This shaft carries and turns the iron of a soldering robot; 300 a year. All heights are from its lower end.

- 0 to 15 mm: a slit clamp, bore 12 mm, must stop at 15. An M4 set screw at 7.5 fixes its angle.
- The shaft lifts 100 mm through a 17 mm hole in a fixed plate 8 mm thick. The plate lies at 19 to 27 with the shaft up, and at 119 to 127 with it down.
- 133 to 181.4: two 6001 bearings (bore 12 mm) and a spacer, centred at 137 and 177.4.
- 181.4 to 196.5: spacer. 196.5 to 199.5: sensor flag, keyed in line with the clamp's screw.
- 199.5 to 215.5: pulley with an M4 set screw at 212, on the same side.
- 215.5 to 223.5: locknut M12 x 1, which clamps everything from 133 up.

The drive gives 1.2 N m. The solder tip is 180 mm below the lower end; 5 N sideways there may bend the shaft by 0.2 mm at the tip.

Bending decides the diameter. The tip hangs 317 mm below the lower bearing's centre. With 12 mm all the way, 5 N would move it about 0.24 mm. With 15 mm between clamp and bearings it moves about 0.13 mm, and the shaft still clears the 17 mm hole by 1 mm all round.

The thick part runs from 15 to 133 mm, so the plate only ever meets one diameter. Its two ends are the shoulders: the clamp stops on the lower one, and the locknut draws the bearings onto the upper one. Both journals are 12 mm, and the top 11 mm is threaded M12 x 1.

Two flats, 1 mm deep and in line, set the angle of clamp and flag to each other. The lower is 12 mm long; the upper runs from 194.5 mm to the end, under flag and pulley screw.

It's turned from stainless 303, the long end against a tailstock because it's slender, and the flats are milled.

CAD program (FreeCAD, mm):

```python
"""R shaft. Two flats in line key the flag and the clamp."""

import FreeCAD as App
import Part
from FreeCAD import Vector

LEAD_IN = 0.5  # chamfer at the lower end; the threaded end has twice as much
SHAFT_D, SHAFT_LOW, R_JOURNAL, SHAFT_TOP, SHAFT_FLAT = 15, 428, 12, 653, 5
HOUSING_Z = 561
R_FLAG_Z = 624.5
CLAMP_H = 15


def block(x, y, z):
    """A box between two values on each axis."""
    return Part.makeBox(abs(x[1] - x[0]), abs(y[1] - y[0]), abs(z[1] - z[0]), Vector(min(x), min(y), min(z)))


def about(width, middle=0):
    return middle - width / 2, middle + width / 2


def turned(profile):
    """Revolves (diameter, z) points about z."""
    points = [Vector(d / 2, 0, z) for d, z in profile]
    face = Part.Face(Part.makePolygon(points + points[:1]))
    return face.revolve(Vector(0, 0, 0), Vector(0, 0, 1), 360)


shoulder, top, c = HOUSING_Z - SHAFT_LOW, SHAFT_TOP - SHAFT_LOW, LEAD_IN
shaft = turned([(0, 0), (R_JOURNAL - 2 * c, 0), (R_JOURNAL, c), (R_JOURNAL, CLAMP_H), (SHAFT_D, CLAMP_H), (SHAFT_D, shoulder), (R_JOURNAL, shoulder), (R_JOURNAL, top - 2 * c), (R_JOURNAL - 4 * c, top), (0, top)])
for flat in ((0, CLAMP_H - 3), (R_FLAG_Z - 2 - SHAFT_LOW, top)):
    shaft = shaft.cut(block(about(R_JOURNAL), (-R_JOURNAL, -SHAFT_FLAT), flat))

result = shaft
Part.show(result)
```
